- Toothed sheet of a stepper's rotor, for 200 steps a turn with two phases.
- Four cups, each 11.5 mm long with 22 of these sheets and one end sheet: 2,640,000 a year.
- From the shaft axis: the seat is 9 mm and knurled; the stator bore is 35 mm, its teeth at 7.2° pitch, with an air gap of 0.075 mm.
- Ring magnets, 30 mm across, lie against the cups. Cups of opposite polarity must stand half a tooth pitch apart.
- The assembly press locates cups on pins and can index by quarter turns. An operator may load a cup either way round.
- Torque 2 N m in all; top speed 1,500 rpm.
- Presses drop one part per stroke.

Fifty teeth with two phases give 200 steps. Fifty also makes a quarter turn 12.5 pitches, so indexing the same cup by 90° gives the half-pitch offset and one die serves all four cups.

The sheet is 0.5 mm M400-50A electrical steel from a progressive die of its own, since the press can't drop a stator part and a rotor part in one stroke. Four half-sheared 2 mm pegs on a 23 mm circle clinch the sheets into cups.

- **Outside:** 34.85 mm, ground once the cups are on the shaft, so it runs true to the journals.
- **Tooth gaps:** 50 round-bottomed gaps, 0.75 mm deep.
- **Bore:** 8.96 mm, 0.04 mm under the seat, for a press fit on the knurl.
- **Clocking:** two 2.5 mm holes lie opposite each other, 25 whole pitches apart. The teeth stand alike whichever way the cup drops on the pins.

The part in build123d (millimetres):

```python
"""Rotor lamination."""

import math
from build123d import *

SHEET = 0.5
INTERLOCK_D, INTERLOCK_H, INTERLOCK_GRIP = 2, 0.25, 0.02  # half-sheared pegs, which the die presses into the next sheet
BORE_D = 35
TOOTH_GAP_D, TOOTH_DEEP = 1.3, 0.75
TEETH = 50
AIR_GAP = 0.075
ROTOR_D = BORE_D - 2 * AIR_GAP
SEAT_D, SEAT_GRIP = 9, 0.04
HOLE_CIRCLE = 23
CLOCKING_D = 2.5  # two holes, 25 pitches apart: whichever way a cup drops on the pins of the press, its teeth stand alike
BOTTOM = (Align.CENTER, Align.CENTER, Align.MIN)


def turned(point, degrees):
    c, s = math.cos(math.radians(degrees)), math.sin(math.radians(degrees))
    return point[0] * c - point[1] * s, point[0] * s + point[1] * c


ROTOR_GAP_R = ROTOR_D / 2 - TOOTH_DEEP + TOOTH_GAP_D / 2
CLOCKING_PLACES = [(HOLE_CIRCLE / 2, 0), (-HOLE_CIRCLE / 2, 0)]
ROTOR_INTERLOCKS = [turned((HOLE_CIRCLE / 2, 0), 45 + 90 * k) for k in range(4)]


def rotor_blank():
    with BuildSketch() as blank:
        Circle(ROTOR_D / 2)
        Circle((SEAT_D - SEAT_GRIP) / 2, mode=Mode.SUBTRACT)
        with PolarLocations(ROTOR_GAP_R, TEETH):
            Circle(TOOTH_GAP_D / 2, mode=Mode.SUBTRACT)
        with Locations(*CLOCKING_PLACES):
            Circle(CLOCKING_D / 2, mode=Mode.SUBTRACT)
    return blank.sketch


blank = rotor_blank()
places = ROTOR_INTERLOCKS

with BuildPart() as sheet:
    extrude(blank, amount=SHEET)
    with Locations(*places):
        Cylinder(INTERLOCK_D / 2, INTERLOCK_H, align=BOTTOM, mode=Mode.SUBTRACT)
    with Locations((0, 0, SHEET)), Locations(*places):
        Cylinder((INTERLOCK_D + INTERLOCK_GRIP) / 2, INTERLOCK_H, align=BOTTOM)

result = sheet.part
```
